A wafer lift hangs under a vacuum chamber. This part joins it to the chamber's floor and closes the top of its shaft's bellows. Depths run down from the floor's underside, angles from the dowels.

- Floor: flat, 40 mm bore. On a 62 mm circle, two 4 mm dowels and, from 30°, six vented M5 screws from inside, 2.4 kN each. Seal: O-ring 70 × 2.5.
- Stay shut under 37 N m.
- Lift's top plate: recess 82 mm across, its floor at 11 mm; 48 mm hole; four M5 from below on 60 mm, from 45°.
- Bellows: 46 outside, 26 inside, end ring 0.12 mm thick, at 18 mm.
- PEEK bush: 28 mm across, from 9.5 to 16.5 mm, with a 25 mm tube below. Heat may ease its fit.
- Shaft's head: 34 mm across, dips to 6 mm.
- Leak tester: KF40 centring ring, recess 41.2 × 2.5.
- 1e-6 mbar, 100 °C, leak below 1e-8 Pa m³/s.
- 200 a year.

The bellows has to be welded on, so I turn the flange and its grooves from 316L, then drill its holes. A lip 0.5 mm thick stands free below a 1.5 mm groove, thin enough to melt together with the bellows' end ring.

The chamber's screws lie inside the O-ring, so a through thread would leak. Their core holes stop 8.9 mm deep in the 11 mm rim. The four threads from below are blind too, with 3 mm of metal between neighbouring holes.

The O-ring's groove is 1.9 mm deep and squeezes the cord by 24%. Its inner wall, 70 mm across, backs the ring against the air outside.

The faces clamp metal to metal between 41.2 and 70 mm. That ring stays shut up to a lever of (35² + 20.6²) / (4 × 35) = 11.8 mm, so 6 × 2.4 kN hold 170 N m against the 37 asked.

A well, 38 mm across and 6 deep, takes the head. The bush sits on a ledge, and a groove above it takes a retaining ring for when heat has eased the fit.

The part in CadQuery (millimetres):

```python
"""Port flange. z runs up from the bellows' end; the floor's underside lies on z = 18."""

import cadquery as cq

PITCH = {2: 0.4, 3: 0.5, 4: 0.7, 5: 0.8, 6: 1.0}
LEAD_IN = 0.4
PILOT_PLAY = 0.05
KF_RECESS_D, KF_RECESS_H, KF_PCD, KF_TAP = 41.2, 2.5, 62, (5, 6.5)
KF_RING, PORT_DOWEL_RING, PORT_DOWEL = (6, KF_PCD, 30), (2, KF_PCD, 0), (4, 6)
SEAL_D = 70
SEAL_GROOVE_W = 3.3
SEAL_GROOVE_H = 1.9
FLANGE_D, FLANGE_T, FLANGE_L, FLANGE_RING, FLANGE_TAP = 82, 11, 18, (4, 60, 45), (5, 6.5)
FLOOR_T = 8  # the chamber's floor; at its lowest, the shaft's head is flush with the top of it
HEAD_H = 14
WELL_D, WELL_H = 38, HEAD_H - FLOOR_T
STEADY_D = 28
STEADY_L = 7
STEADY_SEAT = 10.5
RETAINER_D = 29.4
RETAINER_GROOVE_W = 1.3
BELLOWS_OD = 46
BELLOWS_ID = 26
WELD_LIP, WELD_GROOVE_W, WELD_GROOVE_D = 0.5, 1.5, 42  # the lip is thin enough to melt with the end ring


def circle_of(body, face, pattern):
    """Places on a face of the body, evenly spaced on a circle."""
    count, across, start = pattern
    return body.copyWorkplane(cq.Workplane(face)).polarArray(across / 2, start, 360, count)


def tap(places, m, depth):
    """Blind threads, with the core hole three pitches deeper."""
    return places.cboreHole(m - PITCH[m], m, depth, depth + 3 * PITCH[m])


def fitting_bore(places, d, depth):
    """Reamed or bored seats, with their lead-in."""
    return places.cskHole(d, d + 2 * LEAD_IN, 90, depth)


def half_section(*points):
    """The section of a turned piece, from (diameter, z) pairs."""
    return cq.Workplane("XZ").polyline([(d / 2, z) for d, z in points]).close()


neck, well, rim = FLANGE_L - FLANGE_T, FLANGE_L - WELL_H, FLANGE_D - PILOT_PLAY
seat = well - STEADY_SEAT
retainer = seat + STEADY_L
top = cq.Plane(origin=(0, 0, FLANGE_L), xDir=(1, 0, 0), normal=(0, 0, 1))
air_side = cq.Plane(origin=(0, 0, neck), xDir=(1, 0, 0), normal=(0, 0, -1))

flange = half_section(
    (BELLOWS_ID, 0), (BELLOWS_OD, 0), (BELLOWS_OD, WELD_LIP), (WELD_GROOVE_D, WELD_LIP), (WELD_GROOVE_D, WELD_LIP + WELD_GROOVE_W),
    (BELLOWS_OD, WELD_LIP + WELD_GROOVE_W), (BELLOWS_OD, neck), (rim - 2 * LEAD_IN, neck), (rim, neck + LEAD_IN),
    (rim, FLANGE_L - LEAD_IN), (rim - 2 * LEAD_IN, FLANGE_L),
    # the O-ring's groove
    (SEAL_D + 2 * SEAL_GROOVE_W, FLANGE_L), (SEAL_D + 2 * SEAL_GROOVE_W, FLANGE_L - SEAL_GROOVE_H),
    (SEAL_D, FLANGE_L - SEAL_GROOVE_H), (SEAL_D, FLANGE_L),
    (KF_RECESS_D, FLANGE_L), (KF_RECESS_D, FLANGE_L - KF_RECESS_H),  # takes a KF40 centring ring, ISO 2861
    (WELL_D, FLANGE_L - KF_RECESS_H), (WELL_D, well),  # the lift head dips in here
    (STEADY_D + 2 * LEAD_IN, well), (STEADY_D, well - LEAD_IN),
    (STEADY_D, retainer + RETAINER_GROOVE_W), (RETAINER_D, retainer + RETAINER_GROOVE_W),
    (RETAINER_D, retainer), (STEADY_D, retainer),
    (STEADY_D, seat), (BELLOWS_ID, seat),
).revolve(360, (0, 0, 0), (0, 1, 0))
flange = tap(circle_of(flange, top, KF_RING), *KF_TAP)
flange = fitting_bore(circle_of(flange, top, PORT_DOWEL_RING), *PORT_DOWEL)
flange = tap(circle_of(flange, air_side, FLANGE_RING), *FLANGE_TAP)  # blind, from the air side

result = flange
```
